Here is the neck of a toy robot, which carries its circuit board and helmet. Z is from the underside of the torso's top panel, on the neck's axis.

- Panel: 1.5 mm thick with a 31.5 mm hole. Countersunk 2 × 7 mm screws come down at (±17.5, ±17.5). A lug 4.6 mm wide hangs from it at the front and reaches to 17.3 mm from the axis.
- Helmet: 31.5 mm inside. Three ribs inside it stand on the neck at Z 6, and two more end 0.3 mm above the board. One 2 × 7 mm screw enters from behind at Z 12.5, its head seated 17.2 mm from the axis.
- Board: 24 × 28 × 1.6 mm, upright from Z 6, its rear face 4 mm ahead of the axis. Three sockets sit side by side behind it, 20.3 mm wide in all and 4.8 deep. Their plugs come up from the torso on their leads.

A child may pull the head with 20 N. Make 30,000 a year.

A flange below the panel takes the pull on the head, so the screws only hold it in place. It is 1.4 mm thick, with four bosses for the screws. At the front it is cut back over 8.3 mm to clear the panel's lug.

The neck rises through the hole at 31.2 mm diameter and ends in a 1.5 mm deck at Z 6, where the helmet stands. A window of 21 × 10.9 mm in the deck lets the three plugs through with their leads.

Two slotted guides, 9 mm tall, hold the board's edges, so it slides in from above without screws. Behind it a post 4.4 mm wide takes the helmet's screw. Its face is 15.5 mm from the axis, just inside the helmet's bore, so the helmet slips over it.

It is one ABS moulding. Everything draws upward or downward except the hole in the post, which needs a slide.

The part in build123d (millimetres):

```python
"""Head base. Z is from the torso's underside, so the underside of the top panel lies at 70.5; Y runs rearward."""

from functools import cache
from math import acos, atan2, cos, degrees, hypot, radians, sin, tan
from build123d import *

WALL = 1.5
DRAFT = 1
PIN_DRAFT = 0.6
LEAD_IN = 0.3
END_PLAY = 0.2
SIDE_PLAY = 0.15
PILOT_D = 1.6
SUNK_L = 7
BOSS_D = 4.4
TORSO_Y = 26
TORSO_H = 72
ROOF = TORSO_H - WALL
HEAD_R = 18
NECK_R, NECK_TOP, FLANGE_Z, TOP_SCREW_XY = 15.6, 76.5, 69.1, 17.5
TOP_SCREWS = [(x * TOP_SCREW_XY, y * TOP_SCREW_XY) for x in (1, -1) for y in (1, -1)]
NAPE_Z = 83
NAPE_POST = (9.5, 15.5)
BOARD_W = 24
BOARD_T = 1.6
BOARD_Y = -4
NECK_WINDOW = (21, 11)


def swing(p, angle, about=(0, 0)):
    """The point p turned by angle, and laid off from about."""
    c, s = cos(radians(angle)), sin(radians(angle))
    return about[0] + p[0] * c - p[1] * s, about[1] + p[0] * s + p[1] * c


def bearing(a, b):
    return degrees(atan2(b[1] - a[1], b[0] - a[0]))


def outline(points, r=0):
    with BuildSketch() as s:
        Polygon(*points, align=None)
        if r:
            fillet(s.vertices(), r)
    return s.sketch


def rect(x0, x1, y0, y1, r=0):
    return outline([(x0, y0), (x1, y0), (x1, y1), (x0, y1)], r)


def disc(at, d):
    with BuildSketch() as s:
        with Locations(at):
            Circle(d / 2)
    return s.sketch


def bar(a, da, b, db=None):
    """A link's outline round two eyes."""
    ra, rb, way = da / 2, (db or da) / 2, bearing(a, b)
    flank = degrees(acos((ra - rb) / hypot(b[0] - a[0], b[1] - a[1])))
    with BuildSketch() as s:
        with BuildLine():
            near = ThreePointArc(*(swing((ra, 0), way + t, a) for t in (flank, 180, -flank)))
            far = ThreePointArc(*(swing((rb, 0), way + t, b) for t in (-flank, 0, flank)))
            Line(near @ 1, far @ 0)
            Line(far @ 1, near @ 0)
        make_face()
    return s.sketch


def region(*shapes, inset=0, plus=(), less=()):
    """Outlines joined, drawn in by inset, and then added to and cut."""
    with BuildSketch() as s:
        add(list(shapes))
        if inset:
            offset(amount=-inset, kind=Kind.INTERSECTION)
        for shape in plus:
            add(shape)
        for shape in less:
            add(shape, mode=Mode.SUBTRACT)
    return s.sketch


def prism(sketch, z0, z1, taper=0, edge=0):
    """The sketch drawn from z0 to z1, narrowing by taper, with its far edge rounded."""
    way = 1 if z1 > z0 else -1
    with BuildPart() as p:
        extrude(Pos(0, 0, z0) * sketch, abs(z1 - z0), dir=(0, 0, way))
        if taper:
            draft([f for f in p.faces() if abs(f.normal_at().Z) < 0.5], Plane((0, 0, z0), z_dir=(0, 0, way)), taper)
        if edge:
            fillet(p.edges().group_by(Axis.Z)[-1 if way > 0 else 0], edge)
    return p.part


def pad(sketch, z0, z1, taper=0, edge=0):
    add(prism(sketch, z0, z1, taper, edge))


def pocket(sketch, z0, z1, taper=0, edge=0):
    add(prism(sketch, z0, z1, taper, edge), mode=Mode.SUBTRACT)


def turned(profile):
    """A body round Z through (diameter, z) from one end to the other."""
    with BuildPart() as p:
        with BuildSketch(Plane.XZ):
            Polygon((0, profile[0][1]), *((d / 2, z) for d, z in profile), (0, profile[-1][1]), align=None)
        revolve(axis=Axis.Z)
    return p.part


def rounds(places, profile, mode=Mode.ADD):
    body = turned(profile)
    with Locations(*places):
        add(body, mode=mode)


def pins(places, d, root, tip, taper=0, lead=LEAD_IN):
    """Round posts, d across at the tip, which has a lead-in."""
    back = lead if root > tip else -lead
    end = [(d, tip + back), (d - 2 * lead, tip)] if lead else [(d, tip)]
    rounds(places, [(d + 2 * abs(tip - root) * tan(radians(taper)), root), *end])


def bores(places, d, mouth, end, taper=0, lead=LEAD_IN):
    """Holes, d across at the far end, with a lead-in at the mouth."""
    wide, step = d + 2 * abs(end - mouth) * tan(radians(taper)), lead if end > mouth else -lead
    start = [(wide + 2 * lead, mouth), (wide, mouth + step)] if lead else [(wide, mouth)]
    rounds(places, [*start, (d, end)], Mode.SUBTRACT)


def pilots(places, mouth, end, lead=LEAD_IN):
    """Drafted holes for 2 mm tapping screws."""
    bores(places, PILOT_D - abs(end - mouth) * tan(radians(PIN_DRAFT)), mouth, end, PIN_DRAFT, lead)


def nape(profile):
    """A body round the line of the helmet's screw, through (diameter, distance behind the head's axis)."""
    return Pos(0, 0, NAPE_Z) * Rot(-90, 0, 0) * turned(profile)


def nape_pilot():
    return nape([(PILOT_D - 0.06, NAPE_POST[0] - 0.2), (PILOT_D + 0.06, NAPE_POST[1] - 0.4), (PILOT_D + 0.8, NAPE_POST[1] + 0.1)])


@cache
def make_head_base():
    """The neck, with a flange under the top panel, guides for the board, a window for the plugs and a post for the helmet's screw."""
    deck = NECK_TOP - WALL
    flange_outline = region(disc((0, 0), 2 * NECK_R + 3.4), bar(TOP_SCREWS[0], 5, TOP_SCREWS[3]), bar(TOP_SCREWS[1], 5, TOP_SCREWS[2]), less=[rect(-6, 6, -TORSO_Y, -NECK_R - 1.2)])
    with BuildPart() as p:
        pad(flange_outline, FLANGE_Z, ROOF)
        pins([(0, 0)], 2 * NECK_R - 0.1, ROOF, NECK_TOP, PIN_DRAFT)
        bores([(0, 0)], 2 * (NECK_R - WALL), FLANGE_Z, deck, DRAFT, 0)
        pins(TOP_SCREWS, BOSS_D - 0.2, FLANGE_Z, TORSO_H - SUNK_L - 0.1, PIN_DRAFT, 0)
        pilots(TOP_SCREWS, ROOF, TORSO_H - SUNK_L - 0.1)
        pad(region(rect(-BOSS_D / 2, BOSS_D / 2, NAPE_POST[0], NECK_R), less=[region(disc((0, 0), 2 * HEAD_R), less=[disc((0, 0), 2 * NAPE_POST[1])])]), deck, NAPE_Z + 2.3, PIN_DRAFT)
        add(nape_pilot(), mode=Mode.SUBTRACT)
        for x in (1, -1):
            slot = rect(x * 10, x * (BOARD_W / 2 + END_PLAY), BOARD_Y - BOARD_T - SIDE_PLAY, BOARD_Y + SIDE_PLAY)
            pad(region(rect(x * (BOARD_W / 2 - 1.2), x * (BOARD_W / 2 + 1.4), BOARD_Y - BOARD_T - 1.4, BOARD_Y + 1.4, 0.5), less=[slot]), NECK_TOP, NECK_TOP + 9, PIN_DRAFT)
        pocket(rect(-NECK_WINDOW[0] / 2, NECK_WINDOW[0] / 2, BOARD_Y + SIDE_PLAY, BOARD_Y + NECK_WINDOW[1], 0.5), deck, NECK_TOP)
    return p.part


result = make_head_base()
```
